Close the top of a drone's centre bay, and carry the power electrics that hang in it, about 1.5 kg. From the frame's centre, x left and y aft: the frame is 469 mm wide and offers M4 threads at (±198.5, ±198.5) and (±219, ±150); arm flanges cut across the corners at 45°, 288 mm out; a parachute's M6 screws pass at (±60, ±166), its M8 eye bolts at (±60, ±185) and its lead in a 10 mm grommet hole at (95, -100); two square-cornered socket bodies of 42 x 84 mm come through at x = ±174, each with M4 screws 22 and 53 mm off its centre; a cover takes M4 screws at (±139, ±125). Rain enters through a cover seam at y = -229, 262 mm wide, and must not reach the electronics ahead, whose tray spans x = ±128; 200 are needed a year.

The load is small and the beams carry the parachute, so this is a lid: 1.5 mm 5052 sheet, laser cut and bent once. The plate is 462 mm wide, and its cut corners stay 0.7 mm off the arm flanges.

The rain sets the one bend. The front edge runs on to y = -242 and turns up into a 12 mm lip, 270 mm wide. Water from the seam collects behind it and leaves at x = ±135, outside the electronics. 5052 takes the 2 mm inside radius well.

An M4 thread would have only two turns in this sheet. So the cover and socket screws get clinch nuts in twelve 5.4 mm holes. The socket windows are 43 x 85 mm, half a millimetre clear on each side. Their corner radii are only 1 mm, which leaves 0.3 mm at the sockets' square corners; radii of 2 mm would foul these by 0.1 mm. The M4, M6 and M8 screws that go on into the frame pass through clearance holes.

The part in CadQuery (millimetres):

```python
"""Deck."""

import math
import cadquery as cq

BOTH = (1, -1)
CLEAR = {3: 3.4, 4: 4.5, 5: 5.5, 6: 6.6, 8: 9, 10: 11}
CLINCH_HOLE = 5.4
SEAT_R = 288
BEAM_W = 30
BEAM_X = 219
SEAT_SUM = SEAT_R * math.sqrt(2)  # x + y on an arm seat
EDGE_SCREW = (BEAM_X, 150)
RIB_X = 60
DECK_TAPS = [(side * x, y) for side in BOTH for x, y in ((198.5, 198.5), EDGE_SCREW)]
CHUTE_Y, BRIDLE_Y = 166, 185
CHUTE_TAPS = [(x * RIB_X, CHUTE_Y) for x in BOTH]
BRIDLE_TAPS = [(x * RIB_X, BRIDLE_Y) for x in BOTH]
SHEET, DECK_Y = 1.5, 227
GUTTER_Y, GUTTER_W, GUTTER_H = -242, 270, 12
COVER_NUTS = [(x * 139, y * 125) for x in BOTH for y in BOTH]
POWER_X = 174
POWER_BODY = (42, 84)
POWER_SCREWS = [(x * 22, y * 53) for x in BOTH for y in BOTH]
CHUTE_WAY = (95, -100)
BEND_R = 2


def mirrored(half):
    """Corners at u > 0, followed by their mirror image."""
    return [*half, *((-u, v) for u, v in half[::-1])]


def pierce(body, points, d):
    """Round holes along z through a sheet."""
    return body.cut(cq.Workplane("XY").pushPoints(points).circle(d / 2).extrude(SHEET))


def both_ends(holes):
    """Where a crossbeam's holes lie in plan, front and rear."""
    return [(end * x, end * y) for end in BOTH for x, y in holes]


def power_points(points):
    return [(side * POWER_X + x, y) for side in BOTH for x, y in points]


# Closes the centre bay. Its front lip is a gutter under the seam of the covers, and sheds rain beside the avionics
edge = BEAM_X + BEAM_W / 2 - 3
half = [(SEAT_SUM - DECK_Y - 1, -DECK_Y), (edge, edge + 1 - SEAT_SUM), (edge, SEAT_SUM - edge - 1), (SEAT_SUM - DECK_Y - 1, DECK_Y)]
plate = cq.Workplane("XY").polyline(mirrored(half)).close().extrude(SHEET).edges("|Z").fillet(4)

strip = (
    cq.Workplane("YZ")
    .polyline([
        (GUTTER_Y, GUTTER_H),
        (GUTTER_Y, 0),
        (DECK_Y, 0),
        (DECK_Y, SHEET),
        (GUTTER_Y + SHEET, SHEET),
        (GUTTER_Y + SHEET, GUTTER_H),
    ])
    .close()
    .extrude(GUTTER_W / 2, both=True)
    .edges(cq.selectors.NearestToPointSelector((0, GUTTER_Y + SHEET, SHEET)))
    .fillet(BEND_R)
    .edges(cq.selectors.NearestToPointSelector((0, GUTTER_Y, 0)))
    .fillet(BEND_R + SHEET)
)

sockets = (
    cq.Workplane("XY")
    .pushPoints(power_points([(0, 0)]))
    .rect(POWER_BODY[0] + 1, POWER_BODY[1] + 1)
    .extrude(SHEET)
    .edges("|Z")
    .fillet(1)  # clears the sockets' square corners
)

deck = plate.union(strip).cut(sockets)
deck = pierce(deck, both_ends(DECK_TAPS), CLEAR[4])
deck = pierce(deck, both_ends(CHUTE_TAPS), CLEAR[6])
deck = pierce(deck, both_ends(BRIDLE_TAPS), CLEAR[8])
deck = pierce(deck, COVER_NUTS + power_points(POWER_SCREWS), CLINCH_HOLE)
deck = pierce(deck, [CHUTE_WAY], 10)

result = deck
```
